This housing holds a robot vacuum cleaner's sprung wheel arm in the chassis; 100,000 are needed a year. From the front outboard chassis screw, on the mounting plane, two more 3 mm screws stand 45 mm rearward, and 66.2 rearward and 33.2 inboard; the arm's 4 mm pivot lies 47 forward and 20.5 up, parallel to the axle, and the arm fills 8 to 54 mm inboard along it. The axle, 73.5 mm from the pivot, swings from 32.5° to 9.5° below horizontal under a fender of 35.4 mm radius and bears 12 N, a 28.7 mm motor 19.6 mm from the pivot protrudes inboard, a spring pulls the arm's horn rearward, 42 mm up, with up to 16 N, the arm's finger presses a 7 × 5.3 × 13.3 mm microswitch at full drop, the cleaner's harness crosses the top, and height is limited to 56 mm.

The arm has to enter from below and then be stopped at both ends of its swing. An ABS injection moulding open at the bottom does this, with walls of 1.8 mm, or 1.4 mm beside the top of the raised wheel, 1° of draft and two slides.

A wheel arch of 37 mm outer radius covers the raised fender. A rib across its roof meets the fender and sets the ride height. At full drop, the rear end of a roof slot stops the arm's finger. The microswitch lies right behind that slot, in a cradle with two snap catches.

The inboard wall has an arched opening, so the motor can rise through it. The pivot runs in 4.2 mm holes in both side walls. The spring's post stands beside the arch on a 12 mm foot with a gusset, because the pull is steady and ABS creeps.

Three lugs take the screws on 2 mm floors. Pins, a saddle, a stud and a barbed blade guide the harness.

The part in CadQuery (millimetres):

```python
"""Right housing.

x runs rearward, y up from the mounting plane and z inboard.
The front outboard chassis screw stands at x = 9, z = -48.2.
"""

import math
import cadquery as cq

DRAFT, RIB_DRAFT, SHUT_OFF, LEAD_IN, ROOT_R = 1, 0.6, 3.2, 0.3, 0.5
PIVOT = cq.Vector(-38, 20.5)
ARM_LENGTH, ARM_DROP, ARM_SWING = 73.5, 32.5, 23  # the swing gives 27 mm of stroke
PIVOT_BORE = 4.2
WALL, DECK, EDGE_R = 1.8, 36, 0.7
PANEL_LENGTH, LEDGE, STEP_X = 68, 0.7, 0.3
PANEL_Z = 2.2  # the panel's outer face; the room behind it lets the loaded wheel lean inboard
REAR_X, REAR_FACETS = 70.5, (-6, -34)
BAY_Z, FAR_Z = 8.5, -43.5
THRUST_Z, THRUST_REACH = -41.2, 4.5  # pad round the pivot that keeps the arm off the outboard wall
NOSE_R, NOSE_FOOT, BROW_X, BROW_SLANT, CHIN_X = 6.5, 10, -33, 28, (-37, -28)
FRONT_X = PIVOT.x - NOSE_R
ARCH_AT, ARCH_R, ARCH_LEAN, ARCH_FAR_Z = cq.Vector(34, 13.5), 37, 12, -33.8
ARCH_WALL = 1.4  # beside the raised tyre
OPENING_AT, OPENING_R, OPENING_ARC = cq.Vector(-18.6, 15.6), 15.1, (4, 148)
OPENING_FOOT, OPENING_KNEE = (-38.1, -2.5), (-37.3, 13.5)
DOME_AT, DOME_R, DOME_Z = cq.Vector(-18, 24), 17, (3.7, -12)
WINDOW_AT, WINDOW = (-33.6, -17.5), (5.2, 12)  # in the brow
SILL_X, SILL_T, SILL_Y = -36.3, 2.2, (26.5, 31)
LUG_D, LUG_H, LUG_FLOOR, LUG_HOLE, LUG_POCKET = 8.6, 8, 2, 3.3, 5.8
REAR_LUG = (75.2, -15)  # (x, z)
FAR_LUGS = [(9, -48.2), (54, -48.2)]
GUIDE_TOP, GUIDE_D, GUIDE_PINS = 48.5, 2.1, [(-3.9, -5.5), (-2.9, -15.6)]
BLADE_AT, BLADE, BARB = (-7.2, 1.5), (3, 5), (0.7, 4)
ROOF_BOSS_AT, ROOF_BOSS_D, ROOF_BOSS_TOP = (-12.4, 4.6), 6, 44.5
RECESS, RECESS_DEPTH = (8.5, 3), 1.3
WEDGE_AT, WEDGE, WEDGE_TOP, WEDGE_BEVEL = (-19.2, 2), (4.5, 2), 46, 2.6
SADDLE_AT, SADDLE, SADDLE_TOP = (8, -20.5), (20, 1.6), 45.5
STUD_AT, STUD, STUD_TOP = (47.5, -31.5), (3, 1.6), 50
STOP_RIB, STOP_RIB_Z = (1.6, 29.6), -17.9
POST_AT = cq.Vector(44.5, 39.5)
POST_FOOT = 12
NECK, HOOK_LIP, HOOK_GAP, HOOK_HEAD = 3, 1.6, 2, 2
FINGER_X = -27
FINGER_Z = -27.4
SLOT_FRONT_X = -41.5
SLOT_PLAY = 0.7
SWITCH = (7, 5.3, 13.3)
PLUNGER_PRESSED = 9.6
CRADLE_T, CRADLE_PITCH, CRADLE_H, CRADLE_LIP, CRADLE_PLAY = 1.5, 4.8, 2, 0.8, 0.25
SWITCH_AT = cq.Vector(FINGER_X + PLUNGER_PRESSED - SWITCH[0], DECK + CRADLE_H + SWITCH[1] / 2, -23)
CATCH_T, CATCH_W, CATCH_H, CATCH_NOSE, CATCH_BARB = (1.55, 1.4), 4, CRADLE_H + SWITCH[1] + CRADLE_PLAY, 1.8, 0.5
GRIP_AT, GRIP, GRIP_H, GRIP_SLOT = (-28.6, -14.6), (2.4, 1.5), 3.4, 0.8  # fork that grips the switch's leads
FACE_Z = -23
RIM_Z = -37.3
EAR_Z = -40.3
FENDER_R = 35.4


def polar(radius, angle):
    return cq.Vector(radius * math.cos(math.radians(angle)), radius * math.sin(math.radians(angle)))


def lean(height, angle=DRAFT):
    return height * math.tan(math.radians(angle))


WHEEL_RAISED = PIVOT + polar(ARM_LENGTH, ARM_SWING - ARM_DROP)
SPRING_Z = (RIM_Z + EAR_Z) / 2


def rib(at, size, y0, y1, angle=RIB_DRAFT):
    """A rectangular block centred at (x, z), full size at y0 and narrowing toward y1."""
    return cq.Workplane("XZ", origin=(at[0], y0, at[1])).rect(*size).extrude(y0 - y1, taper=angle)


def peg(at, d, y0, y1, angle=RIB_DRAFT):
    """A round post at (x, z), d across at y0 and narrowing toward y1."""
    height = abs(y1 - y0)
    cone = cq.Solid.makeCone(d / 2, d / 2 - lean(height, angle), height,
                             cq.Vector(at[0], y0, at[1]), cq.Vector(0, y1 - y0, 0))
    return cq.Workplane(obj=cone)


def slab(points, z0, z1):
    """A polygon in side view, extruded from z0 to z1."""
    return cq.Workplane("XY", origin=(0, 0, z0)).polyline(points).close().extrude(z1 - z0)


def disc(at, r, z0, z1):
    """A cylinder along z, with its seam at the bottom."""
    return cq.Workplane(cq.Plane((at.x, at.y, z0), (0, -1, 0), (0, 0, 1))).circle(r).extrude(z1 - z0)


def housing_body(inset):
    """The housing's skin, or with an inset of one wall the room inside it."""
    top, deck = ARCH_AT.y + ARCH_R + 1, DECK - inset

    def storey(points):
        outline = cq.Workplane("XZ").polyline(points).close()
        if inset:
            outline = outline.offset2D(-inset, "intersection")
        return outline.extrude(-top, taper=DRAFT)

    # Plan: the long panel and the wider bay in front
    body = storey([(FRONT_X, FAR_Z), (PANEL_LENGTH, FAR_Z), (REAR_X, REAR_FACETS[1]), (REAR_X, REAR_FACETS[0]),
                   (PANEL_LENGTH, PANEL_Z), (FRONT_X, PANEL_Z)])
    body = body.union(storey([(FRONT_X, FAR_Z), (STEP_X, FAR_Z), (STEP_X, BAY_Z), (FRONT_X, BAY_Z)]))
    # Side view: nose, slanted brow, deck and wheel arch
    brow = BROW_X + lean(inset, 45 - BROW_SLANT / 2)
    shoulder = ARCH_AT.y + math.sqrt(ARCH_R ** 2 - (REAR_X - ARCH_AT.x) ** 2)
    z0, z1 = FAR_Z - 1, BAY_Z + 1
    side = (
        slab([(FRONT_X - 1, 0), (REAR_X, 0), (REAR_X, shoulder), (ARCH_AT.x, deck), (brow, deck),
              (brow - lean(deck - PIVOT.y, BROW_SLANT), PIVOT.y), (FRONT_X - 1, PIVOT.y)], z0, z1)
        .union(disc(PIVOT, NOSE_R - inset, z0, z1))
        .union(disc(ARCH_AT, ARCH_R - inset, z0, z1))
    )
    body = body.intersect(side)
    # End view: above the deck only the arch stands, and it leans in
    near, far = PANEL_Z - lean(DECK) - LEDGE - EDGE_R - min(inset, ARCH_WALL), ARCH_FAR_Z + inset
    end = (
        cq.Workplane("YZ")
        .polyline([(deck, near), (top, near - lean(top - deck, ARCH_LEAN)), (top, BAY_Z), (deck, BAY_Z)]).close()
        .polyline([(deck, FAR_Z), (top, FAR_Z), (top, far + lean(top - deck)), (deck, far)]).close()
        .extrude(REAR_X)
    )
    body = body.cut(end)
    # Dome over the motor
    rim, slope = DOME_AT.y - DOME_R + inset, lean(DOME_R, 2 * DRAFT)
    dome = (
        cq.Workplane("YZ", origin=(DOME_AT.x, 0, 0))
        .polyline([(DOME_AT.y, DOME_Z[1] + inset - slope), (rim, DOME_Z[1] + inset),
                   (rim, DOME_Z[0] - inset), (DOME_AT.y, DOME_Z[0] - inset + slope)]).close()
        .revolve(360, (DOME_AT.y, 0, 0), (DOME_AT.y, 1, 0))
    )
    body = body.union(dome)
    # Rounded edges: both corners of the bay's step, the creases at the deck, both rims of the arch, and the panel's rear edge
    rim_y = ARCH_AT.y + ARCH_R - inset
    rounded = [(STEP_X - inset, DECK / 2, BAY_Z - inset), (ARCH_AT.x, deck, PANEL_Z - lean(DECK) - inset), (DOME_AT.x, deck, BAY_Z - inset),
               (STEP_X - inset, deck, BAY_Z / 2 - inset), (ARCH_AT.x, rim_y, near - lean(rim_y - deck, ARCH_LEAN)), (ARCH_AT.x, rim_y, far)]
    if not inset:
        rounded += [(STEP_X, DECK / 2, PANEL_Z), (PANEL_LENGTH, ARCH_AT.y, PANEL_Z)]
    edges = body.edges().vals()
    nearest = [min(edges, key=lambda e: e.distance(cq.Vertex.makeVertex(*at))) for at in rounded]
    return body.newObject(nearest).fillet(EDGE_R)


def housing_room():
    """The room inside the housing, less the thrust pad."""
    foot = PIVOT.y - THRUST_REACH
    spread = 2 * lean(DECK - foot)
    pad = rib((PIVOT.x + THRUST_REACH - NOSE_R, THRUST_Z + lean(foot) - WALL / 2),
              (2 * NOSE_R + spread, WALL + spread), DECK, foot, DRAFT)
    return housing_body(WALL).cut(pad)


def wall_openings():
    """The arch in which the motor rises, and the chin under the nose: both open toward the lower edge."""

    def arc_end(angle, foot):
        # Where the straight side through the arc's point at this angle crosses the circle again
        point = OPENING_AT + polar(OPENING_R, angle)
        run = cq.Vector(*foot) - point
        return point - run * (2 * (point - OPENING_AT).dot(run) / run.dot(run))

    rear, front = arc_end(OPENING_ARC[0], (OPENING_FOOT[1], 0)), arc_end(OPENING_ARC[1], OPENING_KNEE)
    crown = OPENING_AT + polar(OPENING_R, sum(OPENING_ARC) / 2)
    arch = (
        cq.Workplane("XY", origin=(0, 0, BAY_Z - 2 * WALL))
        .moveTo(OPENING_FOOT[0], 0)
        .lineTo(OPENING_FOOT[1], 0)
        .lineTo(rear.x, rear.y)
        .threePointArc((crown.x, crown.y), (front.x, front.y))
        .lineTo(*OPENING_KNEE)
        .close()
        .extrude(4 * WALL)
    )
    chin = slab([(FRONT_X - WALL, 0), (CHIN_X[1], 0), (CHIN_X[0], NOSE_FOOT), (FRONT_X - WALL, NOSE_FOOT)],
                FAR_Z - WALL, BAY_Z + WALL)
    return arch.union(chin)


def roof_openings():
    """The brow's window, the horn's slot, and the finger's, whose rear end stops the dropping arm."""
    rear, spread = FINGER_X + lean(DECK), SLOT_PLAY + lean(DECK)
    openings = rib(WINDOW_AT, WINDOW, 0, DECK + 1, DRAFT)
    for z0, z1 in ((THRUST_Z, RIM_Z + spread), (FINGER_Z - spread, FACE_Z + spread)):
        openings = openings.union(rib(((SLOT_FRONT_X + rear) / 2, (z0 + z1) / 2), (rear - SLOT_FRONT_X, z1 - z0),
                                      0, DECK + 1, DRAFT))
    return openings.intersect(housing_body(0))


def at_switch_ends(*profile):
    """A profile at each end of the drop switch, with sides that lean enough for the mould to shut on them."""
    height = CATCH_H + CATCH_NOSE + WALL
    x, end = SWITCH_AT.x + SWITCH[0] / 2, (SWITCH[2] + CRADLE_PLAY) / 2
    pair = cq.Workplane("YZ", origin=(x - CATCH_W, DECK, SWITCH_AT.z))
    for way in (1, -1):
        pair = pair.polyline([(up, way * (end + out)) for out, up in profile]).close()
    pair = pair.extrude(2 * CATCH_W)
    foot, tip = CATCH_W / 2, CATCH_W / 2 - lean(height, SHUT_OFF)
    front = slab([(x - foot, DECK - WALL), (x + foot, DECK - WALL),
                  (x + tip, DECK - WALL + height), (x - tip, DECK - WALL + height)],
                 SWITCH_AT.z - SWITCH[2], SWITCH_AT.z + SWITCH[2])
    return pair.intersect(front)


def under_catches():
    """The windows through which the core forms the catches' barbs."""
    top = -2 * CATCH_BARB
    return at_switch_ends((0, -WALL), (0, CATCH_H), (top, CATCH_H), (top - lean(CATCH_H + WALL, SHUT_OFF), -WALL))


def mounting_lugs(part):
    """Mounting lugs, counterbored for 3 mm thread-forming screws."""
    foot, top = LUG_D / 2, LUG_D / 2 - lean(LUG_H)
    lug = (
        cq.Workplane("YZ")
        .polyline([(0, -foot), (0, foot), (LUG_H, top), (LUG_H, -top)]).close()
        .extrude(-(LUG_D / 2 + 1.4))
        .polyline([(0, 0), (0, foot), (LUG_H, top), (LUG_H, 0)]).close()
        .revolve(180, (0, 0, 0), (1, 0, 0))
        .faces(">Y").edges("%CIRCLE").fillet(ROOT_R)
        .cut(peg((0, 0), LUG_POCKET, LUG_FLOOR, LUG_H, -DRAFT))
        .cut(cq.Workplane("XZ").circle(LUG_HOLE / 2).extrude(-LUG_H))
    )
    for at, angle in [(REAR_LUG, 0), *((at, 90) for at in FAR_LUGS)]:
        part = part.union(lug.rotate((0, 0, 0), (0, 1, 0), angle).translate((at[0], 0, at[1])))
    return part


def under_barb():
    """The room under the blade's barb, which a side core forms."""
    return (
        cq.Workplane("XY", origin=(BLADE_AT[0] + BLADE[0] / 2 - 0.1, DECK + 1, BLADE_AT[1] + BLADE[1] / 2))
        .rect(BARB[0] + 1, GUIDE_TOP - BARB[1] - DECK - 1, centered=False)
        .extrude(-BLADE[1], taper=DRAFT)
    )


def harness_guides(part):
    """Harness guides on the roof: two pins, a barbed blade, a saddle, a stud, a boss and a wedge."""
    for at in GUIDE_PINS:
        part = part.union(peg(at, GUIDE_D, DECK, GUIDE_TOP))
    blade = rib((BLADE_AT[0] + BARB[0] / 2, BLADE_AT[1]), (BLADE[0] + BARB[0], BLADE[1]), DECK, GUIDE_TOP)
    part = part.union(blade.cut(under_barb()))
    for at, size, top in ((SADDLE_AT, SADDLE, SADDLE_TOP), (STUD_AT, STUD, STUD_TOP)):
        part = part.union(rib(at, size, DECK, top))
    wedge = rib(WEDGE_AT, WEDGE, DECK, WEDGE_TOP).edges("|Z").edges(">Y").edges(">X").chamfer(WEDGE_BEVEL)
    part = part.union(wedge)
    recess = (
        cq.Workplane("XZ", origin=(ROOF_BOSS_AT[0], DECK, BAY_Z))
        .rect(*RECESS)
        .extrude(RECESS_DEPTH)
        .edges("|Y").fillet(1)
    )
    roof_boss = (
        peg(ROOF_BOSS_AT, ROOF_BOSS_D, DECK - RECESS_DEPTH, ROOF_BOSS_TOP, DRAFT)
        .faces(">Y").edges().fillet(EDGE_R)
    )
    pilot = peg(ROOF_BOSS_AT, ROOF_BOSS_D - 2 * WALL, ROOF_BOSS_TOP, DECK)
    return part.cut(recess).union(roof_boss).cut(pilot)


def spring_post():
    # Spring post with its gusset and its notch for the hook
    post_top, back = POST_AT.y + HOOK_GAP / 2 + HOOK_HEAD, POST_AT.x + NECK + HOOK_LIP
    post = rib((POST_AT.x + POST_FOOT / 2, SPRING_Z), (POST_FOOT, NECK + 0.2), DECK, post_top)
    gusset = slab([(POST_AT.x + POST_FOOT, DECK + 1), (POST_AT.x + POST_FOOT, post_top), (back - 0.5, post_top),
                   (back, POST_AT.y - HOOK_GAP)], SPRING_Z - NECK, SPRING_Z + NECK)
    hook_notch = (
        cq.Workplane("XY", origin=(POST_AT.x + 1.5 * NECK, POST_AT.y, SPRING_Z - NECK))
        .rect(NECK, HOOK_GAP)
        .extrude(2 * NECK)
    )
    return post.cut(gusset).cut(hook_notch)


def switch_seat(part):
    # Two cradle ribs with a lip in front and a post behind the drop switch, two catches, and the fork for its leads
    front, base = FINGER_X + 0.1, SWITCH_AT.x + SWITCH[0]
    for x0, x1, height in ((front, SWITCH_AT.x - CRADLE_PLAY, CRADLE_LIP), (front, base + WALL, 0), (base, base + WALL, 0.75 * SWITCH[1])):
        for way in (1, -1):
            part = part.union(rib(((x0 + x1) / 2, SWITCH_AT.z + way * CRADLE_PITCH / 2), (x1 - x0, CRADLE_T),
                                  DECK, DECK + CRADLE_H + height))
    part = part.union(at_switch_ends((0, 0), (CATCH_T[0], 0), (CATCH_T[1], CATCH_H + CATCH_NOSE), (0, CATCH_H + CATCH_NOSE),
                                     (-CATCH_BARB, CATCH_H + CATCH_BARB), (-CATCH_BARB, CATCH_H), (0, CATCH_H)))
    tine = (
        cq.Workplane("XZ", origin=(GRIP_AT[0], DECK, GRIP_AT[1]))
        .placeSketch(cq.Sketch().rect(*GRIP).vertices().fillet(LEAD_IN))
        .extrude(-GRIP_H, taper=RIB_DRAFT)
        .faces(">Y").edges().chamfer(0.2)
    )
    for way in (1, -1):
        part = part.union(tine.translate((0, 0, way * (GRIP[1] + GRIP_SLOT) / 2)))
    return part


def housing():
    """The housing with its lugs, guides, spring post and switch seat."""
    part = mounting_lugs(housing_body(0))
    part = harness_guides(part)
    part = part.union(spring_post())
    part = switch_seat(part)
    # Sill of the brow's window
    sill_length = WINDOW[1] - 1
    part = part.union(rib((SILL_X, FACE_Z + SLOT_PLAY + LEAD_IN + sill_length / 2), (SILL_T, sill_length), *SILL_Y))
    # Hollow, open below
    part = part.cut(housing_room())
    for opening in (wall_openings(), roof_openings(), under_catches()):
        part = part.cut(opening)
    # Pivot bore with its lead-in
    part = part.cut(disc(PIVOT, PIVOT_BORE / 2, FAR_Z, BAY_Z))
    lead_in = 2 * LEAD_IN
    mouth = PIVOT_BORE / 2 + lead_in
    part = part.cut(cq.Workplane(obj=cq.Solid.makeCone(mouth, mouth - 1.5 * lead_in, 1.5 * lead_in,
                                                       cq.Vector(PIVOT.x, PIVOT.y, FAR_Z), cq.Vector(0, 0, 1))))
    # Upper stop: a rib across the arch that meets the fender over its back plate
    roof = ARCH_AT.y + ARCH_R - WALL / 2
    return part.union(rib((WHEEL_RAISED.x, STOP_RIB_Z), STOP_RIB, roof, WHEEL_RAISED.y + FENDER_R))


result = housing()
```
